- Job: the upper shell of a mopping robot's removable water tank. It holds at least 120 ml, and is carried to the sink by hand.
- Datum: floor under the middle of the wheel axle; y forward, z up, mm.
- A separate floor piece closes it at z 24. The top cover is above z 62.6.
- In front is a chassis wall at y -116 for |x| up to 68, slanting to y -99.7 at |x| 84 and going on outward.
- Outside it continues the robot's wall: radius 155 at z 19, leaning in 3.5 degrees. The cover's flanks end at y -89.
- Outlet valve for a 6 mm hole, facing forward at (96, -100, 30); a pump sucks there.
- Silicone filler plug at (-79.5, -119); its 10 spigot is squeezed into a 9.4 hole.
- Latch slider, 27 wide, at the rear centre: z 47 to the top, 3 of downward travel, with a 6 mm neck at y -143.5.
- Fingers reach in below the latch to pull the tank rearward.
- Yearly need: 50,000.

A tank that is carried about full will be dropped, which points to polycarbonate. It is injection moulded with 2 mm walls and left open below, so one core forms the inside; only the outlet hole needs a slide. The floor piece is welded on.

The latch and fingers need a dry space, so a column 54 wide stands in the wet room at the rear. It costs water but needs no seals. Two rails in the latch recess guide the slider. They end inside the 1.8 recess wall, at |x| 15 at the top and 15.2 at their foot. Rails that ran through it would stand 0.8 to 1.2 out of its far side and widen downward there by 0.2 a side, which would lock them on the core.

The outlet lies 6 above the floor. Over about 40 cm² that would strand over 20 ml. A duct of 8.4 × 5.4 therefore leads down to 1.2 above the floor, which leaves about 5 ml.

The filler neck is slotted up to 3.6 below the top; without the slots, air trapped round the neck would stop the filling early. The outer wall runs on to y -90 at both flanks and closes the gap to the cover. The inner faces of these two lips lean with the outside, 2 from it, and are formed from below. Formed from above, they would let the lips thicken from 1.6 at the top to 4.3 at z 24, over twice the other walls, and show sink marks. The steel that forms them also touches a narrow strip of the front wall beside each lip. The front leans back by 0.4 toward the top, which would hold that steel, so the strip leans forward by 0.4 instead. That brings it to y -99.6 at the top, but it clears the chassis wall, which ends at |x| 110; the strip begins at 111.

CAD program (FreeCAD, mm):

```python
"""Tank. Open below; the floor is welded on."""

import math
import FreeCAD as App
import Part
from FreeCAD import Vector

BODY_R = 155
LEAN = 3.5  # the side wall leans in
SKIN = 3
WALL = 2
DRAFT = 0.6
FLOOR_Z = 19  # underside of the chassis floor
DECK_Z = FLOOR_Z + SKIN
TANK_Z = (DECK_Z + WALL, 62.3)
TANK_END_Y = -90
TANK_PLAN = [(68.5, -116.4), (84, -100)]  # front face
COLUMN_HALF, COLUMN_Y = 27, -129
GRIP_POCKET_HALF, GRIP_POCKET_Z = 21, 40
LATCH_HALF, LATCH_Z, LATCH_BACK_Y, LATCH_Y, LATCH_TRAVEL = 13.5, 47, -137, -143.5, 3
LATCH_RAIL = (2.6, 2, -144.5)
FILLER, FILLER_D, FILLER_SEAT, PLUG_TAB = (-79.5, -119), 9.4, 3.6, -27
PORT = (96, -100, 30)
PICK_UP, PICK_UP_GAP = (8.4, 5.4), 1.2  # duct that leads from the floor up to the outlet


def polar(r, angle, at=(0, 0)):
    return at[0] + r * math.cos(math.radians(angle)), at[1] + r * math.sin(math.radians(angle))


def both(half):
    """A symmetric outline from its right half."""
    return [*half, *[(-x, y) for x, y in reversed(half)]]


NECK_D = 5.8
SHEET = 400  # more than any piece


def rect(x0, x1, y0, y1):
    return [(x0, y0), (x1, y0), (x1, y1), (x0, y1)]


def hull(a, ra, b, rb):
    """Two circles and their common tangents."""
    way = math.degrees(math.atan2(b[1] - a[1], b[0] - a[0]))
    half = math.degrees(math.acos((ra - rb) / math.dist(a, b)))
    a0, a1, a2 = [Vector(*polar(ra, way + t, a), 0) for t in (half, 180, -half)]
    b0, b1, b2 = [Vector(*polar(rb, way + t, b), 0) for t in (-half, 0, half)]
    return Part.Face(Part.Wire([
        Part.Arc(a0, a1, a2).toShape(),
        Part.LineSegment(a2, b0).toShape(),
        Part.Arc(b0, b1, b2).toShape(),
        Part.LineSegment(b2, a0).toShape(),
    ]))


def inset(points, by):
    """The corners of an outline whose sides are moved inward."""
    turn = math.copysign(1, sum(a[0] * b[1] - a[1] * b[0] for a, b in zip(points, [*points[1:], points[0]])))
    normals = [(turn * (a[1] - b[1]) / math.dist(a, b), turn * (b[0] - a[0]) / math.dist(a, b)) for a, b in zip(points, [*points[1:], points[0]])]
    corners = []
    for (x, y), m, n in zip(points, [normals[-1], *normals], normals):
        k = by / (1 + m[0] * n[0] + m[1] * n[1])
        corners.append((x + k * (m[0] + n[0]), y + k * (m[1] + n[1])))
    return corners


def placed(shape, where, turn):
    return shape.rotated(Vector(0, 0, 0), Vector(0, 0, 1), turn).translated(Vector(*where, 0))


def prism(points, z0, z1, draft=DRAFT):
    """The outline, at its full size at z0, drawn to z1 with draft."""
    near = [Vector(x, y, z0) for x, y in points]
    far = [Vector(x, y, z1) for x, y in inset(points, abs(z1 - z0) * math.tan(math.radians(draft)))]
    loops = [near, far]
    for i in range(len(near)):
        loops.append([near[i - 1], near[i], far[i], far[i - 1]])
    return Part.Solid(Part.Shell([Part.Face(Part.makePolygon([*loop, loop[0]])) for loop in loops]))


def rod(d, a, b, draft=0):
    """A round pin from a to b."""
    way = Vector(*b) - Vector(*a)
    if draft:
        return Part.makeCone(d / 2, d / 2 - way.Length * math.tan(math.radians(draft)), way.Length, Vector(*a), way)
    return Part.makeCylinder(d / 2, way.Length, Vector(*a), way)


def skin_r(z):
    return BODY_R - (z - FLOOR_Z) * math.tan(math.radians(LEAN))


def cone(under, z0, z1):
    """The leaning side wall between two heights."""
    return rod(2 * (skin_r(z0) - under), (0, 0, z0), (0, 0, z1), LEAN).rotated(Vector(0, 0, 0), Vector(0, 0, 1), 135)


def tank_plan(end=170):
    return both([*TANK_PLAN, (end, TANK_PLAN[-1][1]), (end, -170)])


def tank_lips():
    """Blanks of the lips, by which the outer wall runs on to the top cover's flanks."""
    z0, z1 = TANK_Z
    blank = prism(rect(-SHEET, SHEET, TANK_PLAN[-1][1] - 1.5, TANK_END_Y), z0, z1)
    return blank.cut(rod(2 * skin_r(z1) - 6, (0, 0, z0), (0, 0, z1), -DRAFT))


def latch_recess():
    return prism(rect(-LATCH_HALF - 0.5, LATCH_HALF + 0.5, -170, LATCH_BACK_Y + 0.5), TANK_Z[1], LATCH_Z - LATCH_TRAVEL)


def latch_rails():
    """They end inside the recess wall, clear of the core behind it."""
    height, width, y = LATCH_RAIL
    crest, end = LATCH_HALF + 0.5 - height, LATCH_HALF + 1.5
    return [prism(rect(side * crest, side * end, y - width / 2, y + width / 2), TANK_Z[1], LATCH_Z - LATCH_TRAVEL, -DRAFT) for side in (-1, 1)]


def filler_recess(z0, z1, grow=0):
    """Holds the plug's flange and tab, with room for a fingernail."""
    face = hull(FILLER, 6.5 + grow, polar(15, PLUG_TAB, FILLER), 4 + grow)
    return face.translated(Vector(0, 0, z0)).extrude(Vector(0, 0, z1 - z0))


def filler_rod(d, z0, z1):
    return placed(rod(d, (0, 0, z0), (0, 0, z1), DRAFT), FILLER, PLUG_TAB)


low, top = TANK_Z
seat = LATCH_Z - LATCH_TRAVEL

tank = prism(tank_plan(), low, top).fuse(tank_lips()).removeSplitter()
tank = tank.common(cone(0, low, top))
# the room inside the lips is drawn from below, and leaves them as thick as the other walls
tank = tank.cut(cone(WALL, low - 1, top + 1).common(prism(rect(-SHEET, SHEET, TANK_PLAN[-1][1], 0), low - 1, top + 1)))
tank = tank.cut(cone(WALL, low - 1, top - WALL).common(prism(inset(tank_plan(), WALL), low - 1, top - WALL)))

# dry column round the finger pocket and the latch
column = both([(COLUMN_HALF - 2.4, COLUMN_Y - 2.4), (COLUMN_HALF - 2.4, -170), (COLUMN_HALF, -170), (COLUMN_HALF, COLUMN_Y)])
tank = tank.fuse(prism(column, top - 1, low).common(cone(1, low, top)))
latch_box = prism(rect(-LATCH_HALF - 2.3, LATCH_HALF + 2.3, -170, LATCH_BACK_Y + 2.3), top - 1, seat - WALL)
tank = tank.fuse(latch_box.common(cone(1, low, top))).removeSplitter()
tank = tank.cut(latch_recess())
tank = tank.multiFuse(latch_rails()).removeSplitter()
tank = tank.cut(rod(NECK_D + 0.3, (0, LATCH_Y, seat), (0, LATCH_Y, seat - WALL)))
tank = tank.cut(prism(rect(-GRIP_POCKET_HALF, GRIP_POCKET_HALF, -170, -145), low, GRIP_POCKET_Z))

# filler neck, slotted up to the seat so that the air gets out
tank = tank.fuse(filler_recess(top - 1, top - 3.4, 1.3))
tank = tank.fuse(filler_rod(FILLER_D + 4.4, top - 3.4, top - 14)).removeSplitter()
tank = tank.cut(filler_recess(top, top - 1.6))
tank = tank.cut(filler_rod(FILLER_D, top - 1.6, top - FILLER_SEAT))
tank = tank.cut(filler_rod(FILLER_D + 1.6, top - 14, top - FILLER_SEAT))
slot = rect(-(FILLER_D + 6) / 2, (FILLER_D + 6) / 2, -1.2, 1.2)
tank = tank.cut(placed(prism(slot, top - 14, top - FILLER_SEAT), FILLER, PLUG_TAB))

# outlet, in a duct that is open only at the floor
x0, x1 = PORT[0] - PICK_UP[0] / 2, PORT[0] + PICK_UP[0] / 2
y0 = PORT[1] - WALL - PICK_UP[1]
tank = tank.fuse(prism(rect(x0 - 1.8, x1 + 1.8, y0 - 1.8, PORT[1] - 1), top - 1, low + PICK_UP_GAP)).removeSplitter()
tank = tank.cut(prism(rect(x0, x1, y0, PORT[1] - WALL - 0.01), low + PICK_UP_GAP, top - WALL))
tank = tank.cut(rod(6, (PORT[0], PORT[1] + 1, PORT[2]), (PORT[0], PORT[1] - 3, PORT[2])))

result = tank.removeSplitter()
Part.show(result)
```
